Each foot of a walking toy stands on two cross bars, which keep it from falling sideways. Measure from the leg's outer face and from the ground. The leg is a plate 2.5 mm thick with a notch in its sole, 2.4 mm wide and 5.7 mm high, and above it an upright slot 5.3 x 2.4 mm centred at 13.5 mm. The toy's middle plane is 24.15 mm inward, and the other foot passes just beyond it. Outward there is room for 43 mm. The toy weighs 1.8 N, and all of it may rest on one toe tip as the toy rocks from foot to foot on a smooth table. Fixing must be possible with the kit's 2.3 x 6 mm tapping screws, from the leg's inner side. The yearly number is 80,000.

Reach decides whether the toy stays up. The bar goes 36.3 mm outward and 23 mm inward, which leaves 1.15 mm to the middle plane for the other foot to pass.

It is laser-cut from 2.5 mm plywood and stands on edge, where it is stiffest. With 1.8 N on the inner tip, the thin place 9 mm inside the leg's outer face is 3.9 mm high: 1.8 x 14 / 6.3 mm³ = 4 MPa, which is low for plywood.

The bar passes through the sole notch at 5.7 mm high. Outside the leg it rises to 19.3 mm with its edge against the leg, which stops it from tipping when the outer toe is loaded.

A tab 5.4 mm high enters the upper slot. A slit 1.6 mm wide and 6.7 mm long runs through it into the bar, where the screw cuts its thread and spreads the tab. The underside has a small notch just outside the leg.

CAD program (CadQuery, mm):

```python
"""Foot bar."""

import cadquery as cq

T = 2.5
SHORT_SCREW = 6
SLIT = 1.6
TIP_ROOM = 0.7  # a slit runs on past the screw's tip
BAR_NOTCH, BAR_SCREW, BAR_TAB = 5.7, 13.5, 5.4  # heights above the sole, and the tab's width
BAR_OUT, BAR_IN = 36.3, 23  # from the leg's outer face; the inner toes of the two feet pass 2.3 apart
BAR_GAP_X, BAR_GAP_H = 4, 2.6
FOOT_BAR = [
    [(-BAR_IN, 0)],
    [(BAR_OUT, 0), (36, 1.8), (34, 3.3), (29, 4.4), (20, 6), (13, 7.4), (9.2, 9.6), (7.8, 13), (7.2, 16.8), (5.2, 18.9)], [(2, 19.3)], [(0, 19.3)],
    [(0, BAR_NOTCH)], [(-T, BAR_NOTCH), (-5.5, 4.6), (-9, 3.9), (-13, 4.1), (-17, 4.4), (-20.5, 3.6), (-22.6, 1.9)]]


def outline(runs):
    """A closed wire of straight and curved runs."""
    wire = cq.Workplane("XY").moveTo(*runs[0][0])
    for run, following in zip(runs, runs[1:] + runs[:1]):
        if len(run) == 1:
            wire = wire.lineTo(*following[0])
        else:
            wire = wire.spline(run[1:] + following[:1], includeCurrent=True)
    return wire.close()


def slit(screw):
    """The slit in a tab that takes a screw, from the tab's end along +x."""
    return cq.Workplane("XY").box(screw + TIP_ROOM, SLIT, T, centered=(False, True, True))


tab = cq.Workplane("XY").box(T, BAR_TAB, T, centered=(False, True, True))
gap = cq.Workplane("XY").box(T, 2 * BAR_GAP_H, T)

result = (
    outline(FOOT_BAR)
    .extrude(T / 2, both=True)
    .union(tab.translate((-T, BAR_SCREW, 0)))
    .cut(slit(SHORT_SCREW).translate((-T, BAR_SCREW, 0)))
    .cut(gap.translate((BAR_GAP_X, 0, 0)))
)
```
